Each electric motor of a small twin-engined aircraft bolts to a seat inside a foam nacelle. Datum: the motor's axis.

- Motor: 35 mm can on a cross mount. Four M3 screws on a 44 mm circle, at 45° to the vertical, enter pronged tee nuts with barrels of 4.36 mm diameter, 3.8 mm long.
- Nacelle slot: open below, 60.2 mm wide, with a round top of 30.1 mm radius, 4.1 mm front to back. The room ends 45 mm below the axis. Behind the slot the foam is hollow, 54 mm wide with a round top of 27 mm radius and open below: room for the tee nuts' flanges, 8.8 mm wide and 0.8 mm thick, for the leads and for the air.
- The air intake ahead is a 52 mm bore round the can. Its air must pass on to the motor controller behind.
- Three motor leads, 3.5 mm thick, pass through above the shaft.
- Loads: 30 N of thrust forward, 0.6 N·m of torque.
- 6,000 a year.

The seat has to spread 30 N of thrust into soft foam. Birch plywood, 4 mm thick, does that, holds the tee nuts' prongs and bonds well. A flat outline suits a laser and needs no tool.

The plate fills the slot: 60 mm wide, round at the top, with its foot 43 mm below the axis. Outside the 52 mm intake about 1,560 mm² bears on the foam, so the thrust presses with only 0.02 MPa on average. It acts 18 mm above the middle of that area, which raises the pressure to about 0.05 MPa at the top edge; moulded foam bears over 0.1 MPa. The square foot stops the plate turning under the motor's torque.

Four 4.3 mm holes take the tee nuts with a slight press. Between them, four 9 mm holes lie on a 43 mm circle. They span the ring between can and intake wall, so air passes straight through, and the highest also takes the three leads. The plate has a 12 mm hole in the centre and two of 14 mm near the foot.

The part in FreeCAD (millimetres):

```python
"""Motor seat. The origin lies on the motor's axis, in the plate's rear face; x points up, z forward.
THRUST_Z and SEAT_FOOT are the heights of the axis and of the foot in the aircraft."""

import math
import FreeCAD as App
import Part
from FreeCAD import Vector

THRUST_Z = 170
SEAT_THICK = 4
SEAT_R = 30
SEAT_FOOT = 127
CROSS_CIRCLE = 44


def about(half, middle=0):
    return (middle - half, middle + half)


def hole(radius, x, y):
    return Part.makeCylinder(radius, SEAT_THICK + 2, Vector(x, y, -1))


def polar(radius, count, start=0):
    """Points (x, y) evenly spaced on a circle about the motor's axis."""
    angles = [math.radians(start + k * 360 / count) for k in range(count)]
    return [(radius * math.cos(a), radius * math.sin(a)) for a in angles]


foot = SEAT_FOOT - THRUST_Z
corner = 2
nip = corner * (1 - math.sqrt(0.5))

# Round about the motor, straight down to the foot
outline = Part.Wire([
    Part.Arc(Vector(0, -SEAT_R, 0), Vector(SEAT_R, 0, 0), Vector(0, SEAT_R, 0)).toShape(),
    Part.LineSegment(Vector(0, SEAT_R, 0), Vector(foot + corner, SEAT_R, 0)).toShape(),
    Part.Arc(Vector(foot + corner, SEAT_R, 0), Vector(foot + nip, SEAT_R - nip, 0), Vector(foot, SEAT_R - corner, 0)).toShape(),
    Part.LineSegment(Vector(foot, SEAT_R - corner, 0), Vector(foot, corner - SEAT_R, 0)).toShape(),
    Part.Arc(Vector(foot, corner - SEAT_R, 0), Vector(foot + nip, nip - SEAT_R, 0), Vector(foot + corner, -SEAT_R, 0)).toShape(),
    Part.LineSegment(Vector(foot + corner, -SEAT_R, 0), Vector(0, -SEAT_R, 0)).toShape(),
])
seat = Part.Face(outline).extrude(Vector(0, 0, SEAT_THICK))

holes = [hole(6, 0, 0)]
holes += [hole(2.15, x, y) for x, y in polar(CROSS_CIRCLE / 2, 4, 45)]
holes += [hole(4.5, x, y) for x, y in polar(21.5, 4)]  # cooling air, and the phase leads through the highest
holes += [hole(7, foot + 12, y) for y in about(15)]
seat = seat.cut(holes)

result = seat
Part.show(result)
```
